- Closes the back of a sealed drone camera and carries its circuit board.
- Datum: the housing's rear rim, on its centre line; x across, z up, depth measured backward.
- Housing: 58 mm square, 5 mm corners, rim 1.6 mm wide. A foam strip on it is 1 mm thick, to be squeezed to 0.7 mm. M2 threads, 6.4 mm deep, at (±24.6, 0) and (7, ±24.6).
- Board: 36 x 36 x 1.6 mm, M2 holes at (-14, -14) and (14, 14), back face 1.3 mm behind the rim.
- The camera tilts about an axis 27 mm ahead of the rim; a fork behind it leaves a 44.5 mm swing radius.
- The air inside must breathe through a 9 mm membrane patch, without letting rain in.
- 20,000 a year.

The swing radius shapes this part. A square lid 7 mm deep would reach √(34.7² + 29²) = 45.2 mm and strike the fork. I therefore slope its sides in to 47.6 mm at the back, where the corner swings at 42.1 mm.

The lid is a shallow shell with 1.6 mm walls, die cast in A380 like a small pan, so it also spreads the board's heat. Drilling and tapping follow, then paint.

A 0.7 mm stop round each screw meets the housing and sets the foam's squeeze, however hard the screws are tightened. Each screw head sits in a 4.6 mm well, which leaves room for a sealing washer 4 mm across.

Two bosses carry the board. Their M2 holes are blind and leave about 1 mm of metal behind, so water has no way in there. A 3 mm hole in the middle of the flat back lets the camera breathe, with space for the membrane over it.

CAD program (build123d, mm):

```python
"""Camera lid. Its board's holes are blind, its screws have sealing washers, and a membrane lets the camera breathe.
The origin lies on the camera's tilt axis, 27 mm ahead of the housing's rear rim; y runs backward and z up."""

import math
from build123d import *

CUT = Mode.SUBTRACT
SIDES = (1, -1)
M2_CLEAR = 2.3
STRIP_GAP = 0.7
CAMERA_BOARD_HOLES = [(-14, -14), (14, 14)]
CAMERA_W = 58
CAMERA_BACK = 27
CAMERA_LID = 7
CAMERA_WALL = 1.6
LID_SCREWS = [(24.6, 0), (-24.6, 0), (7, 24.6), (7, -24.6)]
LID_VENT = 3
LID_TAP = 4


def outline(points, grow=0.0):
    """A closed anticlockwise outline through (u, v, corner radius), moved outward by grow."""
    spots = [Vector(*p[:2]) for p in points]
    if sum(a.cross(b).Z for a, b in zip(spots, spots[1:] + spots[:1])) < 0:
        return outline(points[::-1], grow)
    corners = []
    for k, spot in enumerate(spots):
        into, onward = (spot - spots[k - 1]).normalized(), (spots[(k + 1) % len(spots)] - spot).normalized()
        turn = math.atan2(into.cross(onward).Z, into.dot(onward))
        out = Vector((into + onward).Y, -(into + onward).X).normalized()
        spot += out * (grow / math.cos(turn / 2))
        radius = max(points[k][2] + math.copysign(1, turn) * grow, 0.2) if len(points[k]) > 2 and points[k][2] else 0
        reach, bulge = radius * math.tan(abs(turn) / 2), math.copysign(radius / math.cos(turn / 2) - radius, turn)
        corners.append((spot - into * reach, spot - out * bulge, spot + onward * reach))
    edges = []
    for corner, following in zip(corners, corners[1:] + corners[:1]):
        if (corner[0] - corner[2]).length > 1e-6:
            edges.append(Edge.make_three_point_arc(*corner))
        edges.append(Edge.make_line(corner[2], following[0]))
    return Wire(edges)


def prism(points, start, end, draft=0.0, grow=0.0, at=Plane.XY):
    """An outline drawn at start and carried to end, narrowing by the draft."""
    first = at * Pos(0, 0, start) * outline(points, grow)
    if not draft:
        return Solid.extrude(Face(first), (at * Pos(0, 0, end)).position - (at * Pos(0, 0, start)).position)
    return Solid.make_loft([first, at * Pos(0, 0, end) * outline(points, grow - abs(end - start) * math.tan(math.radians(draft)))], ruled=True)


def span(u0, u1, v0, v1, radius=0):
    return [(u0, v0, radius), (u1, v0, radius), (u1, v1, radius), (u0, v1, radius)]


def pad(width, height, radius=0, centre=(0, 0)):
    return span(centre[0] - width / 2, centre[0] + width / 2, centre[1] - height / 2, centre[1] + height / 2, radius)


def spun(profile, centre=(0, 0), at=Plane.XY):
    """A solid of revolution from (radius, height, corner radius)."""
    return at * Pos(*centre) * Solid.revolve(Face(Plane.XZ * outline(profile)), 360, Axis.Z)


def peg(d, start, end, centre=(0, 0), draft=0.0, at=Plane.XY):
    """A round boss or hole of diameter d at start, narrowing by the draft toward end."""
    return spun([(0, start), (d / 2, start), (d / 2 - abs(end - start) * math.tan(math.radians(draft)), end), (0, end)], centre, at)


def drill_hole(d, depth, at):
    """A blind hole along -z, ending in the drill's point."""
    return spun([(0, 3), (d / 2, 3), (d / 2, -depth), (0, -depth - 0.3 * d)], at=at)


FORE = Plane.XZ
ALONG_Y = {s: Rot(-90 * s, 0, 0) for s in SIDES}
LID_Y = CAMERA_BACK + STRIP_GAP
LID_FACE, CAMERA_BOARD_Y = FORE.offset(-LID_Y), LID_Y + 0.6


def camera_lid_skin(wall=0.0):
    rows = [(bool(wall), 0), (wall / 2 - 2, -0.1), (wall - CAMERA_LID, -5.2 + wall / 2)]
    return Solid.make_loft([LID_FACE * Pos(0, 0, z) * outline(pad(CAMERA_W, CAMERA_W, 7.5), grow - wall) for z, grow in rows], ruled=True)


def camera_lid_wells():
    return [peg(4.6, -2, -CAMERA_LID - 1, c, -3, LID_FACE) for c in LID_SCREWS]


def camera_lid_casting():
    with BuildPart() as lid:
        add(camera_lid_skin() + prism(pad(CAMERA_W, CAMERA_W, 5), 0, -1.2, at=LID_FACE))
        add(camera_lid_skin(CAMERA_WALL), mode=CUT)
        add([peg(7.2, 0, -CAMERA_LID, c, -3, LID_FACE) & camera_lid_skin(CAMERA_WALL / 2) for c in LID_SCREWS])
        add([peg(4.4, 0, STRIP_GAP, c, 3, LID_FACE) for c in LID_SCREWS])  # stops that set the seal's squeeze
        add([peg(4.8, LID_Y - CAMERA_BOARD_Y, 1 - CAMERA_LID, c, -3, LID_FACE) for c in CAMERA_BOARD_HOLES])
        add(camera_lid_wells(), mode=CUT)
    return lid.part


with BuildPart() as lid:
    add(camera_lid_casting())
    add([peg(M2_CLEAR, 1, -3, c, at=LID_FACE) for c in LID_SCREWS] + [peg(LID_VENT, 0, -CAMERA_LID - 1, at=LID_FACE)], mode=CUT)
    add([drill_hole(2, LID_TAP + 0.6, Pos(x, CAMERA_BOARD_Y, z) * ALONG_Y[-1]) for x, z in CAMERA_BOARD_HOLES], mode=CUT)

result = lid.part
```
